Two of these parts, 60,000 a year in all, take the M6 screws of a busbar clamp on top of a 12 kV insulating post. Each sits flush in the top face, 18 mm from the post's axis, with M6 x 1 thread 9 mm deep, and has epoxy cast round it that must resist 5 N·m of torque, half of a 4 kN side force on the clamp, and 4.2 kN of pull at a mean shear under 10 MPa. A live Ø18 bush stands on the axis and the post's outer surface comes as near as 27.5 mm to the axis, so at least 3.5 mm of resin must remain on both sides, and buried edges must not start partial discharge.

Space is tight on both sides, so this is a slim blind bush, turned from Ø10 free-cutting brass bar without reducing its diameter. It leaves 4 mm of resin towards the centre bush and 4.5 mm towards the outer surface, with a 2 mm wall over the thread.

The length of 24 mm follows from what must fit in line. The tapping hole ends in a drill point at 12.9 mm. A ring groove 1.5 mm deep follows at 16 mm, in solid brass, where the Ø7 left carries 4.2 kN / 38.5 mm² = 109 MPa. Then comes the buried end, rounded to 3.5 mm for the electric field.

Over the straight 20.5 mm, the pull gives a mean shear of 6.5 MPa in the resin. A knurl between mouth and groove, drawn plain, resists the torque. The groove is round and open, with 1 mm lips, so that resin fills it without voids. Strength under the side force is to be tested.

The part in CadQuery (millimetres):

```python
"""Top side insert."""

from math import radians, tan
import cadquery as cq

THREAD_DEPTH = 1.5  # diameters
TAP_ROOM = 3  # pitches of drilled hole under the thread
DRILL_POINT = 140
MOUTH_CHAMFER = 0.2
GROOVE_D, GROOVE_EDGE_R = 4, 1  # open, round anchor grooves that the resin fills without voids
NECK = 4  # the plain length behind the mouth


class Insert:
    """A blind, knurled bush with an ISO metric thread; its mouth is at z = 0 and its buried end below."""

    def __init__(self, thread, pitch, mouth_d, d, length, end_r, grooves, groove_depth):
        self.thread = thread
        self.pitch = pitch
        self.mouth_d = mouth_d
        self.d = d  # the stock bar
        self.length = length
        self.end_r = end_r  # rounds the buried end against partial discharge
        self.grooves = grooves  # from the mouth to each ring groove that anchors it
        self.groove_depth = groove_depth

    @property
    def thread_depth(self):
        return THREAD_DEPTH * self.thread

    @property
    def drill_d(self):
        return self.thread - self.pitch

    @property
    def drill_depth(self):
        return self.thread_depth + TAP_ROOM * self.pitch

    @property
    def point_depth(self):
        return self.drill_depth + self.drill_d / 2 / tan(radians(DRILL_POINT / 2))


TOP_SIDE = Insert(thread=6, pitch=1, mouth_d=10,  # M6 screws of the bar clamp, 5 Nm at most
                  d=10, length=24, end_r=3.5, grooves=(16,), groove_depth=1.5)


def insert_blank(size):
    """The outside of an insert, which is also the room that it takes in the resin."""
    # The knurl, between the neck and the first groove, is drawn plain
    half = (
        cq.Sketch()
        .push([(size.d / 4, -size.length / 2)])
        .rect(size.d / 2, size.length)
        .reset()
        .vertices(">X and <Y")
        .fillet(size.end_r)
        .reset()
        .push([((size.d + GROOVE_D) / 2 - size.groove_depth, -z) for z in size.grooves])
        .circle(GROOVE_D / 2, mode="s")
        .reset()
    )
    # A narrower mouth leaves a buried shoulder
    if size.mouth_d < size.d:
        half = (
            half.push([((size.mouth_d + GROOVE_D) / 2, 0)])
            .slot(2 * NECK, GROOVE_D, 90, mode="s")
            .reset()
        )
    lips = cq.selectors.BoxSelector(
        (size.d / 2 - 0.01, -size.length + size.end_r + 0.01, -1),
        (size.d / 2 + 0.01, -NECK, 1),
    )
    half = half.vertices(lips).fillet(GROOVE_EDGE_R).reset()
    return cq.Workplane("XZ").placeSketch(half).revolve(360, (0, 0, 0), (0, 1, 0))


size = TOP_SIDE

# The drilled hole, the thread and its countersunk mouth
bore = (
    cq.Workplane("XZ")
    .polyline([
        (0, 0),
        (size.thread / 2 + MOUTH_CHAMFER, 0),
        (size.thread / 2, -MOUTH_CHAMFER),
        (size.thread / 2, -size.thread_depth),
        (size.drill_d / 2, -size.thread_depth),
        (size.drill_d / 2, -size.drill_depth),
        (0, -size.point_depth),
    ])
    .close()
    .revolve(360, (0, 0, 0), (0, 1, 0))
)

result = insert_blank(size).cut(bore)
```
